In the front bay of a small mower, a tray with controllers and fuses rests on four supports on the side walls. One support is described here.

- The tray's flat underside lies on it. An M4 screw, 8 mm long, comes from above through 2 mm of tray.
- The screw's axis is 9 mm from the wall, which is 3 mm steel.
- A gearbox lies below, its top 7.9 mm under the tray's underside.
- Tray and contents weigh about 1.5 kg. Allow ten times the weight for knocks, or 37 N on each support.
- Nobody can reach a loose nut once the tray is in.
- The bay is dry most of the time, with some damp air.
- Four per machine makes 2,000 a year.

With under 8 mm of height available, the support is a flat plate, welded to the wall by its edge. The screw needs a thread that stays in place, so the plate has a 5.4 mm hole for an M4 clinch nut. Plate and nut together are 4 mm high, and the screw's tip ends about 2 mm above the gearbox.

The plate is 24 mm long at the wall and reaches out 17 mm, which leaves 8 mm beyond the screw's axis to hold the nut. In 2 mm S235, 37 N at 9 mm gives 333 / 16 = 21 MPa at the weld, so thickness is not critical.

The outer corners are rounded to 6 mm. It is laser-cut without bends, gets its nut before welding, and is coated with the body.

CAD program (build123d, mm):

```python
"""Tray lug. The origin is on the screw's axis, at the plate's underside; the wall is at x = 9, and the tray lies on the face at z = 2."""

from build123d import *

CLINCH = {4: (5.4, 7.9, 2), 5: (6.4, 8.7, 2), 6: (8.7, 11, 4)}  # self-clinching nuts: hole, body, height
HALF, WALL = 176, 3  # middle to the outside of a side wall; its thickness
INNER = HALF - WALL
PLATE = 2  # sheet of the lug, and of the tray
TRAY_SCREWS, TRAY_LUG = [(s * 164, y) for s in (1, -1) for y in (-280, -200)], (17, 24)  # x and y of the tray's four screws in the machine; a lug's reach from the wall and its length along it


def rounded(*corners):
    """An outline through corners (x, y) or (x, y, radius)."""
    with BuildSketch() as outline:
        Polygon(*[c[:2] for c in corners], align=None)
        for x, y, r in (c for c in corners if len(c) == 3):
            fillet(outline.vertices().sort_by_distance((x, y))[0], r)
    face = outline.face()
    return face if face.normal_at().Z > 0 else -face


wall, w = INNER - TRAY_SCREWS[0][0], TRAY_LUG[1] / 2
with BuildPart() as lug:
    with BuildSketch():
        add(rounded((wall, -w), (wall, w), (wall - TRAY_LUG[0], w, 6), (wall - TRAY_LUG[0], -w, 6)))
        Circle(CLINCH[4][0] / 2, mode=Mode.SUBTRACT)
    extrude(amount=PLATE)

result = lug.part
```
